At the top of a robotic mower's console sits its satellite antenna, which needs a weatherproof cover that radio waves pass through. Seen from above, with x left and y rear, the console's flat top has corners near (±50, −307), (±61, −254) and (±40, −199) mm, rounded to radii of about 15, 17 and 13 mm. A foam gasket, 2 mm thick and 3.5 mm wide, follows its edge and should be squeezed to 1.4 mm. The antenna stands at (0, −254); it is 48 mm across at its foot and 9.5 mm high. Three 2.9 mm tapping screws come up through the console at (±40, −258) and (0, −212), and reach 10 mm above its top. Sun, rain, a garden hose and now and then a hand act on the cover. The maker builds 10,000 mowers a year.

Radio rules out metal above the antenna, and sun rules out plastics that yellow or turn brittle. White ASA, moulded, answers both and needs no paint.

The cap is a shallow dish with 2.5 mm walls. Its top is 14 mm above the console and its ceiling 11.5 mm, so 2 mm of air remains over the antenna. The sides rise almost straight to 6 mm above the console and then slope inward, with rounded edges, so that water runs off. The rim stands 0.8 mm outside the console's edge and presses on the outer 1.8 mm of the gasket.

Three 6 mm bosses hang from the ceiling to the console's top. The rim ends 1.4 mm above it, so once the bosses touch, the gasket has its right squeeze however hard the screws are driven. The screws come from below into blind holes, and nothing pierces the outside. The mould parts at the rim, with the gate at the front edge.

The model, in CadQuery:

```python
"""Pod cap: the antenna's cover. The pod is the part of the console under it.

Z is measured from the ground. POD is the pod's outline at its foot, at CONSOLE_Z; the console's flat top lies at POD_TOP.
"""

import math
import cadquery as cq

CONSOLE_Z = 182.4
POD, POD_TOP = [(51, -308, 16), (62, -254, 18), (41, -198, 14)], 254
CAP_HIGH, CAP_RIM, CAP_INSET, CAP_WALL = 14, 6, 9, 2.5
CAP_SCREWS = [(40, -258), (-40, -258), (0, -212)]
GASKET_GAP = 1.4


def whole(half):
    """A full outline from the corners (x, y, radius) of its left half."""
    return [*half, *((-x, *rest) for x, *rest in reversed(half) if x)]


def outline(corners, z=0.0, grow=0.0):
    """A closed wire through convex corners (x, y, radius), listed anticlockwise, moved outward by grow."""
    ends = []
    for a, b, c in zip([corners[-1], *corners], corners, [*corners[1:], corners[0]]):
        u = cq.Vector(b[0] - a[0], b[1] - a[1], 0).normalized()
        v = cq.Vector(c[0] - b[0], c[1] - b[1], 0).normalized()
        turn = math.atan2(u.cross(v).z, u.dot(v))
        out = (cq.Vector(u.y, -u.x, 0) + cq.Vector(v.y, -v.x, 0)).normalized()
        tip = cq.Vector(b[0], b[1], z) + out * (grow / math.cos(turn / 2))
        r = b[2] + grow
        leg = r * math.tan(turn / 2)
        ends.append((tip - u * leg, tip - out * (r / math.cos(turn / 2) - r), tip + v * leg))
    edges = []
    for (start, middle, end), following in zip(ends, [*ends[1:], ends[0]]):
        edges.append(cq.Edge.makeThreePointArc(start, middle, end))
        edges.append(cq.Edge.makeLine(end, following[0]))
    return cq.Wire.assembleEdges(edges)


def loft(sections):
    """A ruled solid through the pod's outline at each (height above POD_TOP, growth)."""
    wires = [outline(whole(POD), POD_TOP + z, edge + grow) for z, grow in sections]
    return cq.Workplane(obj=cq.Solid.makeLoft(wires, True))


def pegs(d, high, draft):
    """Round bosses or holes at the screws, d across at POD_TOP, leaning in by draft degrees."""
    peg = cq.Solid.makeCone(d / 2, d / 2 - high * math.tan(math.radians(draft)), high)
    return cq.Workplane("XY", origin=(0, 0, POD_TOP)).pushPoints(CAP_SCREWS).eachpoint(peg)


POD_EDGE = -(POD_TOP - CONSOLE_Z) * math.tan(math.radians(1))      # how far the draft has drawn in the pod's top

edge = POD_EDGE + 0.8
steps = [(GASKET_GAP, 0), (CAP_RIM, -0.2), (CAP_HIGH - 2.5, -CAP_INSET * 0.55), (CAP_HIGH, -CAP_INSET - 2)]
room = [(-1, -CAP_WALL), (CAP_RIM - 1, -CAP_WALL - 0.3), (CAP_HIGH - CAP_WALL - 1.8, -CAP_INSET * 0.55 - 1.6), (CAP_HIGH - CAP_WALL, -CAP_INSET - 2.5)]

result = (
    loft(steps)
    .edges().filter(lambda e: e.BoundingBox().zmin > POD_TOP + 2).fillet(4)
    .cut(loft(room))
    .union(pegs(6, CAP_HIGH - 1, -0.5))
    .cut(pegs(2.3, CAP_HIGH - CAP_WALL, 0.55))
)
```
